On a massage bed the client's forearms rest on a padded shelf, which staff take off by hand for cleaning. It hangs from a steel post, and this part is the post's lower end.

From the post's axis, y toward the shelf:
- Above: the post, a box tube 100 across the bed, 60 along it, 4 mm wall.
- Below: the shelf's flat steel tongue, 70 wide and 15 thick, ending at y −28. It has an 11 mm hole at y 8 and two 6.6 mm holes at x ±24, y −14.
- A hand knob with an M10 stud 25 long comes from below. Two 6 x 12 mm pins are available.
- Load: 150 N down on the shelf, at y 270. The shelf must not swivel.

We need 200 a year.

The load tries to tip the tongue about its end at y −28. The knob holds it at y 8, only 36 mm away, so its stud pulls with 150 × 298 / 36 = 1.24 kN. The part therefore has to be thick enough for a good thread: 12 mm of S235, of which the stud uses the 10 mm left after passing the tongue.

One screw can't stop the shelf from swivelling. Two holes reamed to 5.98 take the pins in a press fit, 8 mm deep, and 4 mm stand out below and enter the tongue. Staff push the tongue up onto the pins and turn one knob.

The blank is cut by laser, 108 x 68 with 8 mm corners. That is 4 mm more than the tube all round, a ledge for the weld. The thread and the pin holes are drilled from the flat blank.

CAD program (CadQuery, mm):

```python
"""Hanger foot."""

import cadquery as cq

HANGER_FOOT = (108, 68, 12)
HANGER_R = 8
HANGER_KNOB = 8
HANGER_DOWELS = -14
KNOB_THREAD = 10
TONGUE_HOLE_X = 24
DOWEL_REAM = 5.98
SHELF_DOWELS = [(side * TONGUE_HOLE_X, HANGER_DOWELS) for side in (-1, 1)]

result = (
    cq.Workplane("XY")
    .box(*HANGER_FOOT, centered=(True, True, False))
    .edges("|Z")
    .fillet(HANGER_R)
    .faces(">Z")
    .workplane(origin=(0, 0, 0))
    .pushPoints([(0, HANGER_KNOB)])
    .hole(KNOB_THREAD)
    .pushPoints(SHELF_DOWELS)
    .hole(DOWEL_REAM)
)
```
